At the end of each swinging arm on our robot a free wheel carries a small track. You have its hub. Put the datum in the hub's middle plane.

Two ball bearings, 10 x 19 x 5, sit with their outer faces at ±13.75 mm. A spacer 12.6 mm across lies between their inner rings. Two spoked sprockets have their outer faces at ±13.75 as well. Each is 4 mm thick at the centre, with a 23 mm bore, solid out to 40 mm, and has three M4 screws on a 31 circle. The track's treads, 50 mm long, span both evenly, so the teeth must line up: each sprocket has a hole for a 3 mm dowel on the screw circle, 170 degrees from a screw. The second sprocket is the first one turned over about the line through that screw.

A blow puts 426 N on the wheel. Keep it light. 40 a year, outdoors.

A blow in the middle is shared by two bearings, 213 N each. One on the end of a tread, 25 mm out, puts 426 x (25 + 11.25) / 22.5 = 686 N on the nearer bearing. That is some 7 MPa on its seat of 19 x 5 mm, so 6061 is enough and keeps the arm's end light. The part is round but for its holes, and turning puts bearing seats and sprocket spigots on one axis.

It is 27.5 mm long. Each end has a spigot of 22.95 mm, 4 long, which fills the sprocket's bore. Inside it is the 18.99 mm bearing seat, 5 deep, a light press fit; the wall between them is 2 mm. A bore of 16.5 joins the seats, stops the outer rings and clears the spacer by nearly 2 mm all round.

Behind each spigot a flange 40 mm across backs the sprocket's solid centre. It is 5 mm thick, which gives the M4 screws five millimetres of thread. Between the flanges the hub narrows to 24 mm. The dowel holes are reamed, one in each flange, mirrored to suit the sprocket that is turned over.

CAD program (CadQuery, mm):

```python
"""Tip hub. z runs along the axle from the robot's middle plane, so the hub's own middle plane, the brief's datum, is at z = 153."""

import math
import cadquery as cq

SPROCKET_T = 2.5
FLIPPER_MID, FLIPPER_GAUGE = 153, 25
FLIPPER_CHAINS = (FLIPPER_MID - FLIPPER_GAUGE / 2, FLIPPER_MID + FLIPPER_GAUGE / 2)
SMALL_DOWEL_D = 3
EDGE, SLIP = 0.4, 0.05  # lead-in chamfer; play of a spigot, taken off the shaft
TIP_BEARING = (10, 19, 5)  # ISO 15: 6800
BORE_GRIP = 0.01
TIP_SEAT = TIP_BEARING[1] - BORE_GRIP
HUB_D, HUB_FLANGE_T, HUB_WAIST, HUB_SPIGOT, HUB_PCD = 40, 5, 24, 23, 31
HUB_FROM, HUB_TO = FLIPPER_CHAINS[0] - SPROCKET_T / 2, FLIPPER_CHAINS[1] + SPROCKET_T / 2
SPOKE_T = 4
CLOCK_ANGLE = 170  # the dowel stands off the screws' symmetry, so a spoked sprocket only goes on with its flat face out


def polar(r, angle):
    return r * math.cos(math.radians(angle)), r * math.sin(math.radians(angle))


HUB_CLOCK = polar(HUB_PCD / 2, CLOCK_ANGLE)

# The half section (r, z)
section = [
    ((HUB_SPIGOT - SLIP) / 2, HUB_FROM),
    ((HUB_SPIGOT - SLIP) / 2, HUB_FROM + SPOKE_T),
    (HUB_D / 2, HUB_FROM + SPOKE_T),
    (HUB_D / 2, HUB_FROM + SPOKE_T + HUB_FLANGE_T),
    (HUB_WAIST / 2, HUB_FROM + SPOKE_T + HUB_FLANGE_T),
    (HUB_WAIST / 2, HUB_TO - SPOKE_T - HUB_FLANGE_T),
    (HUB_D / 2, HUB_TO - SPOKE_T - HUB_FLANGE_T),
    (HUB_D / 2, HUB_TO - SPOKE_T),
    ((HUB_SPIGOT - SLIP) / 2, HUB_TO - SPOKE_T),
    ((HUB_SPIGOT - SLIP) / 2, HUB_TO),
    (TIP_SEAT / 2, HUB_TO),
    (TIP_SEAT / 2, HUB_TO - TIP_BEARING[2]),
    (16.5 / 2, HUB_TO - TIP_BEARING[2]),
    (16.5 / 2, HUB_FROM + TIP_BEARING[2]),
    (TIP_SEAT / 2, HUB_FROM + TIP_BEARING[2]),
    (TIP_SEAT / 2, HUB_FROM),
]

# Outside edges get their lead-in: the ends, the flanges and the bore between the bearings
body = (
    cq.Workplane("XZ")
    .polyline(section)
    .close()
    .revolve(360, (0, 0, 0), (0, 1, 0))
    .faces("<Z or >Z")
    .edges()
    .chamfer(EDGE)
    .edges("%CIRCLE")
    .edges(cq.selectors.RadiusNthSelector(-1))
    .chamfer(EDGE)
    .edges("%CIRCLE")
    .edges(cq.selectors.RadiusNthSelector(0))
    .chamfer(EDGE)
)

# Threads stand at their major diameter
screws = (
    cq.Workplane("XY", origin=(0, 0, HUB_FROM))
    .polarArray(HUB_PCD / 2, 0, 360, 3)
    .circle(4 / 2)
    .extrude(HUB_TO - HUB_FROM)
)

# The inner sprocket of a pair is the outer one turned over about x
inner_dowel = (
    cq.Workplane("XY", origin=(0, 0, HUB_FROM + SPOKE_T))
    .moveTo(HUB_CLOCK[0], -HUB_CLOCK[1])
    .circle(SMALL_DOWEL_D / 2)
    .extrude(HUB_FLANGE_T)
)
outer_dowel = (
    cq.Workplane("XY", origin=(0, 0, HUB_TO - SPOKE_T))
    .moveTo(*HUB_CLOCK)
    .circle(SMALL_DOWEL_D / 2)
    .extrude(-HUB_FLANGE_T)
)

result = body.cut(screws).cut(inner_dowel).cut(outer_dowel)
```
